Design the hollow shaft of a robot joint's motor. All positions count from its front end.

- Gear input: a 15 mm bore, 9 mm of which is free for the shaft; its rear face lies at 9.
- Magnet ring: bore 26 mm, from 13.5 to 22.5, pushed on from the front.
- Brake disc: a 16.6 mm square hole, from 28.5 to 30.5; it must slide along the shaft. The brake's body, from 27 to 37, has a 20.5 mm bore.
- Ball bearing 6802: bore 15 mm, from 37 to 42. Its inner ring is 17.9 mm outside, and its outer ring starts at 18.2.
- Code wheel: bore 15 mm, ending at 45.2.

An 11 mm tube turns slowly inside the shaft and mustn't touch it. The motor gives 0.3 N m, the brake holds 0.6 N m, and the speed is 1,600 rpm. Gear, magnets, bearing and code wheel are bonded on. Yearly need: 400.

Every seat shares one axis, so the shaft is turned from bar, and only the brake's square is milled afterwards. Stainless 303 cuts freely and needs no plating, which would eat into the bonding gaps.

The bore is 12 mm, 0.5 mm clear of the tube all round. Under the 15 mm seats that leaves a 1.5 mm wall. The brake's 0.6 N m stresses it to 16 x 600 x 15 / (π x (15⁴ - 12⁴)) = 1.5 MPa, so stiffness and machining set the wall, not strength.

The 15 mm seats are turned to 14.97 and the magnets' seat to 25.96, which leaves room for retaining compound. A 29 mm collar behind the magnets stops them at 22.5.

The brake's hub is 19 mm round with four flats, 16.5 mm across, so the disc slides but can't turn. Its corners would rub on the bearing's outer ring, so the last millimetre is turned down to 16.3 mm and touches the inner ring only.

CAD program (FreeCAD, mm):

```python
"""Rotor shaft 17. z counts from the gear's output face, so the shaft's front end lies at z = 20."""

import FreeCAD as App
import Part
from FreeCAD import Vector

gear_len = 29
stack = 9
winding = 16
rotor_bore = 26

REAR_WALL = 6
ENCODER_WHEEL_SEAT = 2.2
BRAKE_LEN, HUB_D, HUB_FLATS = 10, 19, 16.5
JOURNAL = 15
SHAFT_BORE = 12
SHAFT_GRIP = 9

stack_end = gear_len + 1 + (winding + stack) / 2
brake = gear_len + winding + 2
floor = brake + BRAKE_LEN
back = floor + REAR_WALL


def spin(profile):
    """Revolves an outline of (radius, z) about z."""
    points = [Vector(r, 0, z) for r, z in profile]
    face = Part.Face(Part.makePolygon(points + points[:1]))
    return face.revolve(Vector(0, 0, 0), Vector(0, 0, 1), 360)


def shaft_profile():
    """Outside and bore of a rotor shaft: the wave generator's seat, the magnets' seat, the brake's hub, the rear journal. The seats have play for retaining compound."""
    front, rear, grip, seat = gear_len - SHAFT_GRIP, back + ENCODER_WHEEL_SEAT, JOURNAL / 2 - 0.015, rotor_bore / 2 - 0.02
    outside = [(grip - 0.4, front), (grip, front + 0.4), (grip, gear_len), (seat - 0.4, gear_len), (seat, gear_len + 0.4), (seat, stack_end),
               (rotor_bore / 2 + 1.5, stack_end), (rotor_bore / 2 + 1.5, stack_end + 2), (HUB_D / 2, stack_end + 2), (HUB_D / 2, floor - 1),
               (HUB_FLATS / 2 - 0.1, floor - 1), (HUB_FLATS / 2 - 0.1, floor), (grip, floor), (grip, rear - 0.3), (grip - 0.3, rear)]
    return outside, [(SHAFT_BORE / 2, front), (SHAFT_BORE / 2, rear)]


outside, bore = shaft_profile()
shaft = spin(outside + bore[::-1])

flats = Part.makeCylinder(HUB_D, BRAKE_LEN, Vector(0, 0, brake))
flats = flats.cut(Part.makeBox(HUB_FLATS, HUB_FLATS, BRAKE_LEN, Vector(-HUB_FLATS / 2, -HUB_FLATS / 2, brake)))
shaft = shaft.cut(flats).removeSplitter()

result = shaft
Part.show(result)
```
